A ball screw closes a scissor lift by pulling this bar toward the motor. Datum: the middle of the bar's back face.

- Ball nut from behind: body 36 mm, 41 long past its flange; six M6 screws on a 47 mm circle, none at top or bottom.
- Guide bushings from behind at ±60: body 21 × 24, each with four M4 screws on a 32 mm circle, set at 45°. Their 12 mm rods pass through.
- Each end holds a 20 mm pivot pin, 23 deep and 20 ahead of the datum. The end faces are 193.8 apart. An M5 set screw secures each pin, 12.5 from the end.
- Folded, a 25 mm shaft lies 59 below the bar's middle. Two pads, 17 high, with M4 studs at ±75 under the bar, must meet it squeezed by 0.5.
- Pull: 9 kN every stroke, 15 kN if blocked; the arms take half at each pin, 14 out from the end face.

150 a year.

The pads settle the height: 59 less the shaft's 12.5 and the pad's 17 leaves 29.5, so a half height of 30 gives the 0.5 squeeze. The depth of 40 puts the pins in the middle and lets the nut's body reach 1 mm through.

The weakest section is through the nut's bore, where only 24 of the 60 mm remain. At 15 kN it carries about 7.5 × 92 = 690 N m and sees some 125 MPa. The pins press harder, about 150 MPa at the edge of their seats, and some 90 at every stroke. That decides for 7075-T6.

I mill it from bar. The seats for nut and bushings are cut from the back in one clamping, so that screw and rods run parallel. The nut pulls away from its face, so its screws run through the bar and grip in the front 12 mm, where their long shanks stretch and stay tight. The front edges are bevelled 6 mm, and the bar is painted.

The part in CadQuery (millimetres):

```python
"""Crossbar."""

import math
import cadquery as cq

SIDES = (-1, 1)  # right, left
PITCH = {3: 0.5, 4: 0.7, 5: 0.8, 6: 1.0}  # ISO metric coarse
CLEAR = {3: 3.4, 4: 4.5, 5: 5.5, 6: 6.6}  # ISO 273 medium
LEAD_IN = 0.5


def ring(d, count, start=0):
    """Even places on a pitch circle."""
    turns = [math.radians(start + 360 * k / count) for k in range(count)]
    return [(d / 2 * math.cos(t), d / 2 * math.sin(t)) for t in turns]


def paired(spots):
    """These places and their mirror images."""
    return [(side * x, y) for side in SIDES for x, y in spots]


def about(at, spots):
    return [(at[0] + x, at[1] + y) for x, y in spots]


def seat(work, d, depth):
    """An H7 bore with its lead-in."""
    return work.cskHole(d, d + 2 * LEAD_IN, 90, depth)


def tapped(work, size, depth):
    """A blind thread; its core hole runs three pitches deeper."""
    return work.cboreHole(size - PITCH[size], size, depth, depth + 3 * PITCH[size])


BUFFER_STUD = 6
PLAY = 0.1
BUSH_FLANGE = (23, 1)
STEP = BUSH_FLANGE[1] + PLAY
INNER_X = 98
FRAME_X = INNER_X - STEP
ROOT_D = 20
STUB_SEAT = 23
SET_SCREW = (5, 12)
STUB_GROOVE_X = FRAME_X - 12.5
BAR_PAD_X = 75
BAR_T, BAR_H, BAR_CORNER, BAR_BEVEL, BAR_THREAD = 40, 60, 10, 6, 12
NUT_D = 36
NUT_HOLES = [p for p in ring(47, 8) if abs(p[0]) > 1]
ROD_D = 12
ROD_X = 60
GUIDE_D = 21
GUIDE_L = 24
GUIDE_HOLES = ring(32, 4, 45)
GUIDE_SPOTS = [p for s in SIDES for p in about((s * ROD_X, 0), GUIDE_HOLES)]

bar = (
    cq.Workplane("XY")
    .box(2 * FRAME_X, BAR_H, BAR_T, centered=(True, True, False))
    .edges("|Z")
    .fillet(BAR_CORNER)
    .faces(">Z")
    .edges()
    .chamfer(BAR_BEVEL)
)

bar = seat(bar.faces("<Z").workplane(origin=(0, 0, 0)), NUT_D, BAR_T)
for size, spots in ((6, NUT_HOLES), (4, GUIDE_SPOTS)):  # the screws' plain shanks lie in the clearance holes
    bar = bar.pushPoints(spots).cboreHole(size, CLEAR[size], BAR_T - BAR_THREAD, BAR_T)
bar = seat(bar.pushPoints(paired([(ROD_X, 0)])), GUIDE_D, GUIDE_L + 1)
bar = bar.pushPoints(paired([(ROD_X, 0)])).hole(ROD_D + 1, BAR_T)
bar = bar.pushPoints(paired([(STUB_GROOVE_X, 0)])).hole(SET_SCREW[0], BAR_T / 2)

for end in ("<X", ">X"):
    bar = seat(bar.faces(end).workplane(origin=(0, 0, BAR_T / 2)), ROOT_D, STUB_SEAT)

pads = bar.faces("<Y").workplane(origin=(0, 0, BAR_T / 2)).pushPoints(paired([(BAR_PAD_X, 0)]))
bar = tapped(pads, 4, BUFFER_STUD + 1.5)

result = bar
```
